- Joins a clear camera dome to the front of a dry housing tube, for 150 m of water; design pressure 3.0 MPa.
- Datum: the tube's front end. Tube 110 mm outside; mouth 105 mm bore for 8.5 mm, then a 104 mm seal seat from 10 to 24 mm deep. Three radial M3 screws, 5.5 mm in, at 45, 135 and 270°.
- Dome: inside radius 39.5, centred 10 mm in front of the datum, where its flat rim lies, 96 mm across and 5 thick. A clamping ring presses on the rim with eight M3 screws on a 103 mm circle.
- A tilting camera passes through: 65 mm clear.
- Inside the tube, a bracket begins 26 mm from the datum.
- Must come out by hand tools after months in sea water.
- 30 a year.

All the sealing faces are round and must run true to each other, so this is turned from 6061 bar and anodised.

The flange is 10 mm thick, which puts the dome's rim on its centre plane. The opening there is 79 mm, equal to the dome's inside, so the rim is backed right to its inner edge.

The spigot is 22 mm long and 103.9 across, with two grooves for 2.5 mm cord. Two seals give a second chance if one is nicked. Their 100 mm root leaves 2 mm for the cord, a 20 % squeeze. The dome seals on its face, in a groove 2 mm deep with the same squeeze.

The spigot's wall is over 10 mm where the radial threads need it, and is then pocketed to 92 mm inside, leaving 4 mm under the grooves.

The dome's threads are blind and lie outside its seal. Two notches, 2.5 mm wide, let a blade start the flange out of its tube. The screws must come out first, and stainless steel seizes in aluminium threads that the sea reaches. So the three radial ones go in with removable thread locker, which fills the threads and keeps the water out. The dome's eight get silicone grease instead, since liquid thread locker cracks acrylic, and the acrylic dome's rim lies only 2 mm from their threads.

The part in CadQuery (millimetres):

```python
"""Front flange."""

import math
import cadquery as cq

PITCH = {2: 0.4, 2.5: 0.45, 3: 0.5, 4: 0.7, 5: 0.8, 6: 1}
BREAK = 0.5
HULL_D = 110
HULL_BORE = 103
HULL_FLANGE = 10
HULL_CAP_BORE = 84
DOME_R = 44
DOME_WALL = 4.5
RING_PCD = 103
RING_SCREWS = 8
DOME_GROOVE = (84, 91, 2)
SEAT_OVER = 1
MOUTH_OVER, MOUTH_L = 0.5, 8.5  # the mouths are wider still, so that the O-rings pass the screw holes unharmed
SPIGOT_L = 22
SPIGOT_PLAY = 0.1
GROOVE_W = 3.4
GROOVE_H = 2
GROOVES = (11, 16.2)
LOCK_Z = 5.5
LOCK_ANGLES = (45, 135, 270)
LOCK_THREAD = 6.5
PRY_W, PRY_DEPTH, PRY_D, PRY_ANGLES = 2.5, 4, 32, (90, 270)  # notches for a blade between each cap and its tube


def revolved(*points):
    """A closed outline of (radius, height) points, revolved about z."""
    return cq.Workplane("XZ").polyline(points).close().revolve(360, (0, 0, 0), (0, 1, 0))


def polar(radius, angle):
    return radius * math.cos(math.radians(angle)), radius * math.sin(math.radians(angle))


def radial(radius, angle, z):
    """A plane whose normal points out from the axis."""
    return cq.Plane(origin=(*polar(radius, angle), z), xDir=(0, 0, 1), normal=(*polar(1, angle), 0))


def drill_depth(d, depth):
    return depth + 3 * PITCH[d]


def tapped(body, plane, points, d, depth):
    """A blind tapped hole at each point of a plane that faces out of the body."""
    for diameter, length in ((d, depth), (d - PITCH[d], drill_depth(d, depth))):
        body = body.copyWorkplane(cq.Workplane(plane)).pushPoints(points).hole(diameter, length)
    return body


def spigot_radius(bore):
    return (bore + SEAT_OVER - SPIGOT_PLAY) / 2


def groove_root(bore):
    return bore + SEAT_OVER - 2 * GROOVE_H


def cap_outside(d, bore, flange, edge=BREAK):
    """From the spigot's end to the flange's face; z = 0 is where the tube ends."""
    r = spigot_radius(bore)
    return [(r - BREAK, SPIGOT_L), (r, SPIGOT_L - 2 * BREAK), (r, MOUTH_L), (r + MOUTH_OVER, MOUTH_L - BREAK), (r + MOUTH_OVER, 0), (d / 2, 0), (d / 2, edge - flange), (d / 2 - edge, -flange)]


def pry_centres(d):
    return [polar(d / 2 - PRY_DEPTH + PRY_D / 2, a) for a in PRY_ANGLES]


def end_cap(d, bore, flange, inside, edge=BREAK):
    """A flange with two pry notches, and a spigot with two seal grooves and the threads of the radial screws; inside closes the outline."""
    cap = revolved(*cap_outside(d, bore, flange, edge), *inside)
    cap = cap.cut(cq.Workplane("XY").pushPoints(pry_centres(d)).circle(PRY_D / 2).extrude(-PRY_W))
    for z in GROOVES:
        cap = cap.cut(revolved((groove_root(bore) / 2, z), (d / 2, z), (d / 2, z + GROOVE_W), (groove_root(bore) / 2, z + GROOVE_W)))
    for a in LOCK_ANGLES:
        cap = tapped(cap, radial(spigot_radius(bore) + MOUTH_OVER, a, LOCK_Z), [(0, 0)], 3, LOCK_THREAD)
    return cap


def cap_bore(bore, pocket=None):
    """The inside of a spigot; a pocket lightens it beyond the radial screws."""
    return [(bore / 2, MOUTH_L), (pocket / 2, GROOVES[0]), (pocket / 2, SPIGOT_L)] if pocket else [(bore / 2, SPIGOT_L)]


FLANGE_BORE, FLANGE_THREAD, FLANGE_POCKET = 2 * (DOME_R - DOME_WALL), 7, 92
FLANGE_INSIDE = [(FLANGE_BORE / 2, -HULL_FLANGE), (FLANGE_BORE / 2, 0), (HULL_CAP_BORE / 2, 3), *cap_bore(HULL_CAP_BORE, FLANGE_POCKET)]
RING_HOLES = [polar(RING_PCD / 2, (k + 0.5) * 360 / RING_SCREWS) for k in range(RING_SCREWS)]

flange = end_cap(HULL_D, HULL_BORE, HULL_FLANGE, FLANGE_INSIDE)
flange = flange.cut(
    cq.Workplane("XY", origin=(0, 0, -HULL_FLANGE))
    .circle(DOME_GROOVE[1] / 2)
    .circle(DOME_GROOVE[0] / 2)
    .extrude(DOME_GROOVE[2])
)
flange_face = cq.Plane(origin=(0, 0, -HULL_FLANGE), xDir=(1, 0, 0), normal=(0, 0, -1))
flange = tapped(flange, flange_face, RING_HOLES, 3, FLANGE_THREAD)

result = flange
```
